- Hangs from a turning flange and ends its swing by meeting a fixed screw at each end.
- Datum: the flange's upper face, depths downward. Nothing may stand above it, because tools bolt on there.
- Flange: steel, 18 mm thick, 155 across. The pin's axis is at radius 67.5.
- Stop screws: hardened flat tips, 8 mm across, centred 30 mm down. Each takes 1.26 kN from the pin, up to 800 times an hour.
- Inside the pin's path stands a fixed boss of radius 59; below it a fixed foot lies 51 mm down. If the pin slipped down it would hit the foot.
- Workshop air with oil mist; 300 a year.

Boss and rim squeeze the pin from both sides. A shank of 15 mm passes the boss with 1 mm to spare and leaves 2.5 mm of flange outside it.

Bending is mild: 1260 N acts 12 mm below the flange, which gives 46 MPa. The contact is not, at about 910 MPa along a line. So the pin is turned from 16MnCr5 and case hardened, for a hard skin over a tough core, and the shank is ground.

The thin wall at the rim rules out a heavy press fit. The interference is only 0.015 mm, with retaining compound. A 16 mm head, 3 high, rests on a step in the flange, so the pin can't work down even if the bond fails. A relief under the head lets the wheel finish the shank and the head seat flat.

The pin is 50 mm long and ends 1 mm above the foot. Its top is crowned and level with the tool face at its highest point.

CAD program (CadQuery, mm):

```python
"""Stop pin. The lower end lies on z = 0."""

import math

import cadquery as cq

LEAD = 0.5  # what the slim taper above the nose's chamfer takes off the radius
PIN_D = 15
PIN_L = 50
PIN_HEAD_D = 16
PIN_CROWN = 1.5
PIN_NOSE = 2
PIN_HEAD_H = 3
PIN_RELIEF_D = 14.6
PIN_RELIEF_W = 1.1
PIN_GRIP = 0.015  # a light press, with retaining compound: it stretches the 2.5 mm wall at the rim to about half its yield

r, relief, head, step = (PIN_D + PIN_GRIP) / 2, PIN_RELIEF_D / 2, PIN_HEAD_D / 2, PIN_L - PIN_HEAD_H
crown_r = (head**2 + PIN_CROWN**2) / (2 * PIN_CROWN)  # radius of the domed top
crown_mid = (head / 2, PIN_L - crown_r + math.sqrt(crown_r**2 - (head / 2) ** 2))

result = (
    cq.Workplane("XZ")
    .moveTo(0, 0)
    .lineTo(r - PIN_NOSE, 0)
    .lineTo(r - LEAD, PIN_NOSE / 2)
    .lineTo(r, 1.5 * PIN_NOSE)
    .lineTo(r, step - PIN_RELIEF_W)
    .lineTo(relief, step - PIN_RELIEF_W)
    .lineTo(relief, step)
    .lineTo(head, step)
    .lineTo(head, PIN_L - PIN_CROWN)
    .threePointArc(crown_mid, (0, PIN_L))
    .close()
    .revolve(360, (0, 0, 0), (0, 1, 0))
)
```
